- Purpose: to close the housing end of a ball screw nut and hold its soft wiper.
- Datum: the nut's end face, z = 0, outward positive.
- Wiper: foot 24.9 across, standing 6.2 high, to be pressed down by 0.2. Its nose, 21.9 across, passes out to z = 7.5. A lug at 0 degrees is 2.9 wide and 1.95 high and reaches 14 from the axis; it must be kept from turning.
- Nut: four M1.6 holes, threaded 3.2 deep, on a 30.5 circle at 45, 135, 225 and 315 degrees.
- Screws: pan heads 3.2 across and 1.3 high, 6 long.
- The cap goes through a 36 H7 housing bore with the nut.
- Load: the wiper's pressure, and in shipping a 0.24 kg nut sliding against a wire stop.
- Grease, -10 to +70 °C; 5,000 a year.

At 5,000 a year with this much shape on both faces, the cap is moulded, in PA6-GF30 for stiffness under small screws.

- It is 35.4 across, which leaves 0.3 a side in the housing bore.
- The wiper's seat is 6.0 deep against a 6.2 foot, which gives the 0.2 of pressure. The 22 mouth lets the nose through.
- A notch 3 wide holds the lug.
- The rim is 4 high, and a 28 boss carries on to 7.5 round the wiper.
- Screw heads sit at 3.5, so a 6 mm screw has 2.5 mm in the thread and stops short of its end. Their 3.4 recesses also cut into the boss, which would otherwise foul the heads.
- Four slots between the screws core the rim from behind and leave 1.5 mm walls, so thick sections don't sink.
- Seat, slots and outside have 1 degree of draft and pull along the axis.

The part in CadQuery (millimetres):

```python
"""Rear cap."""

import math

import cadquery as cq

CAP_H = 7.5
REAR_D, REAR_RIM = 35.4, 4  # passes through the housing's bore
BOSS_D, MOUTH_D, CAP_ROUND = 28, 22, 0.4
WALL, DRAFT, CORE_ARC = 1.5, 1, 62  # the caps are cored from behind
FIX_ANGLE = 77
FIX_COUNT = 4
REAR_CIRCLE, REAR_SEAT, REAR_SINK_D = 30.5, 3.5, 3.4  # the rear screws are sunk
FIX_CLEAR = 1.9
WIPER_D = 25
LUG_W, LUG_H, LUG_ANGLE = 3, 2, FIX_ANGLE - 45  # keys the wiper to its cap


def arc_core(middle, width, depth):
    """A drafted arc slot with a rounded top, centred on +x."""
    foot = width / 2
    top = foot - depth * math.tan(math.radians(DRAFT))
    section = (
        cq.Sketch()
        .polygon(
            [
                (middle - foot, 0),
                (middle + foot, 0),
                (middle + top, depth),
                (middle - top, depth),
                (middle - foot, 0),
            ]
        )
        .vertices(">Y")
        .fillet(CAP_ROUND)
    )
    half_section = (
        cq.Sketch()
        .polygon([(0, 0), (foot, 0), (top, depth), (0, depth), (0, 0)])
        .vertices(">XY")
        .fillet(CAP_ROUND)
    )
    arc = (
        cq.Workplane("XZ")
        .placeSketch(section)
        .revolve(CORE_ARC, (0, 0, 0), (0, 1, 0))
        .rotate((0, 0, 0), (0, 0, 1), -CORE_ARC / 2)
    )
    end = (
        cq.Workplane("XZ", origin=(middle, 0, 0))
        .placeSketch(half_section)
        .revolve(180, (0, 0, 0), (0, 1, 0))
        .rotate((0, 0, 0), (0, 0, 1), CORE_ARC / 2)
    )
    return arc.union(end).union(end.mirror("XZ"))


def plain_cap(outside, rim, circle):
    boss = cq.Workplane("XY", origin=(0, 0, rim)).circle(BOSS_D / 2).extrude(CAP_H - rim, taper=DRAFT)
    cap = (
        cq.Workplane("XY")
        .circle(outside / 2)
        .extrude(rim, taper=DRAFT)
        .union(boss)
        .edges("%CIRCLE and (not <Z)")
        .fillet(CAP_ROUND)
    )
    cap = cap.cut(cq.Workplane("XY").circle(MOUTH_D / 2).extrude(CAP_H))

    # wiper seat
    cap = cap.cut(cq.Workplane("XY").circle(WIPER_D / 2).extrude(CAP_H - WALL, taper=DRAFT))

    # coring between the screws
    core = arc_core((outside + WIPER_D) / 4, (outside - WIPER_D) / 2 - 2 * WALL, rim - WALL)
    for i in range(FIX_COUNT):
        cap = cap.cut(core.rotate((0, 0, 0), (0, 0, 1), i * 360 / FIX_COUNT))

    # notch for the lug
    notch = (
        cq.Workplane("XY")
        .center((WIPER_D + WALL) / 2, 0)
        .rect(2 * WALL, LUG_W)
        .extrude(LUG_H, taper=DRAFT)
    )
    screws = (
        cq.Workplane("XY")
        .polarArray(circle / 2, FIX_ANGLE - LUG_ANGLE, 360, FIX_COUNT)
        .circle(FIX_CLEAR / 2)
        .extrude(CAP_H)
    )
    return cap.cut(notch).cut(screws)


sinks = (
    cq.Workplane("XY", origin=(0, 0, REAR_SEAT))
    .polarArray(REAR_CIRCLE / 2, FIX_ANGLE - LUG_ANGLE, 360, FIX_COUNT)
    .circle(REAR_SINK_D / 2)
    .extrude(CAP_H, taper=-DRAFT)
)

result = plain_cap(REAR_D, REAR_RIM, REAR_CIRCLE).cut(sinks)
```
